Our floating air mattress is a raft of inflated film pillows. Design the strip that links two of them side by side and lets them hinge. Each link gets two strips, one on each face, which meet in the gap.

Take the middle of the fold line as datum. Each pillow offers a flat margin 12 mm wide with a PET surface. Its inner border runs 25 mm from the fold line out to 40 mm either side of the datum, then closes in straight lines to 16 mm at 99 mm either side. Beyond that the pillow's corners droop and must stay free. The margins contain the air seam, so no holes and no heat.

At rest the two margins stand at 22 degrees to each other; waves fold the link 30 degrees each way from flat. A link takes 100 N across the fold after a day in lake water, and 300 N briefly. We need 12 strips, for one raft, made with household tools.

With holes and heat ruled out, adhesive has to carry the pull. I cut the strip with scissors from a roll of waterproof cloth tape, 0.5 mm thick, with an acrylic adhesive. Cloth is limp, so the strip is its own hinge and follows the fold; here it lies at 22 degrees, with an inside bend of 4 mm.

The inner borders of the margins are 2 x 25 = 50 mm apart in the middle, a stock roll width, so the roll's own edges stay there. From 40 mm out, the strip tapers to 2 x 16 = 32 mm at its ends. It is 198 mm long and stops where the corners begin to droop. All corners are rounded to 3 mm, since a sharp one would lift in the water.

Each strip takes half the pull. Its lap on one margin is 12 x 198 = 2,376 mm², so 150 N gives 63 kPa. Such adhesive lets go at about 300 kPa in a short pull; a soaked sample should confirm that.

The model, in CadQuery:

```python
"""Steep column tape."""

import math
import cadquery as cq

PITCH_Y = 230
CORNER_GAP = 2
STEEP_FOLD = 22
CELL_W = PITCH_Y - CORNER_GAP
MARGIN = 12
EAR_INSET = 15
AIR_Y = CELL_W / 2 - EAR_INSET
DRAW = 12  # the pillow's edge is drawn in this far along its middle
CREASE_AT = 0.4  # share of the way from the strip's middle to its end: there the pillow's margin is creased, and the strip begins to taper
TAPE_W, TAPE_T = CORNER_GAP + 2 * (DRAW + MARGIN), 0.5
TAPE_END_W, TAPE_BEND_R, TAPE_CORNER_R = CORNER_GAP + 2 * EAR_INSET, 4, 3  # round corners don't lift
COLUMN_TAPE_L = 2 * AIR_Y


def tape_corners(length):
    """The corners of a length of tape, anticlockwise, along Y: as wide as the roll between the creases, and tapered from there."""
    edge = ((TAPE_END_W, -1), (TAPE_W, -CREASE_AT), (TAPE_W, CREASE_AT), (TAPE_END_W, 1))
    return [(side * width / 2, side * place * length / 2) for side in (1, -1) for width, place in edge]


length = COLUMN_TAPE_L
fold = STEEP_FOLD

half = math.radians(fold / 2)
reach = TAPE_W / 2 + TAPE_T
low, thick = reach * math.tan(half), TAPE_T / math.cos(half)
tape = (
    cq.Workplane("XZ")
    .polyline([(-reach, low), (0, 0), (reach, low), (reach, low + thick), (0, thick), (-reach, low + thick)])
    .close()
    .extrude(length, both=True)
    .edges(cq.selectors.NearestToPointSelector((0, 0, 0)))
    .fillet(TAPE_BEND_R + TAPE_T)
    .edges(cq.selectors.NearestToPointSelector((0, 0, thick)))
    .fillet(TAPE_BEND_R)
)

blank = (
    cq.Workplane("XY")
    .polyline(tape_corners(length))
    .close()
    .extrude(10 * TAPE_T, both=True)
    .edges("|Z")
    .fillet(TAPE_CORNER_R)
)

# each wing is cut square to itself
right, left = [
    blank.rotate((0, 0, 0), (0, 1, 0), -side * fold / 2).intersect(
        cq.Workplane("XY").box(length, 2 * length, length).translate((side * length / 2, 0, 0))
    )
    for side in (1, -1)
]

result = tape.intersect(right.union(left))
```
